Each digit in a therapy glove is held against a hard plastic saddle. The saddle needs a soft face toward the skin. Lengths run from the saddle's rear edge toward the fingertip.

1. The saddle is hollow across the digit, with a radius of 36 mm, and at least 28 mm long.
2. A countersunk screw head lies in it, centred at 7.1 or 9.6 mm and up to 5.7 mm across. Skin must not touch it.
3. Strap slots flank the middle, 12.4 mm apart at their inner edges.
4. On some saddles a second screw, used to adjust finger length, starts at 24 mm and must stay reachable.
5. No more than 1.5 mm may be added between saddle and skin, since the saddle turns about the joint inside the finger.
6. The digit presses with up to 47 N.
7. Sweat is normal, and 8,000 are needed a year.

One flat shape can serve every saddle if it stays inside the tightest set of limits. The pad is 23 mm long, so it starts at the rear edge, covers either position of the screw head and ends before the adjusting screw. At 11 mm wide it stays 0.7 mm clear of each strap slot.

It is 1 mm thick, within the 1.5 mm allowed, so the digit stays close to the saddle's turning centre. Spread over about 245 mm², the 47 N press is 0.19 MPa. The foam must be firm and closed-cell: a soft open-cell one would go flat under that and soak up sweat.

Self-adhesive foam is die-cut flat and pressed into the hollow; at a radius of 36 mm so thin a sheet bends without being formed. The corners are rounded to 3 mm, which leaves no sharp tip for skin or strap to lift.

CAD program (CadQuery, mm):

```python
"""Cradle pad, bent as it lies in the saddle. The origin is the middle of its glued face, 11.5 mm from the saddle's rear edge; the fingertip lies toward -x, the skin toward -z."""

import cadquery as cq

SADDLE_R = 36
CRADLE_PAD = (23, 11, 1)

corner_r = 3
radius = SADDLE_R
thickness = CRADLE_PAD[2]

outline = (
    cq.Workplane("XY")
    .rect(CRADLE_PAD[0] - 2 * corner_r, CRADLE_PAD[1] - 2 * corner_r)
    .offset2D(corner_r)
    .val()
)


def wedge(edge):
    """The outline carried out from the saddle's axis, its width growing with the distance."""
    sections = [
        edge.transformGeometry(
            cq.Matrix([[1, 0, 0, 0], [0, k, 0, 0], [0, 0, 1, (k - 1) * radius]])
        )
        for k in (0.7, 1.1)
    ]
    return cq.Workplane(obj=cq.Solid.makeLoft(sections, True))


pad = (
    cq.Workplane("YZ", origin=(-CRADLE_PAD[0], 0, -radius))
    .circle(radius)
    .circle(radius - thickness)
    .extrude(2 * CRADLE_PAD[0])
    .intersect(wedge(outline))
)

result = pad
```
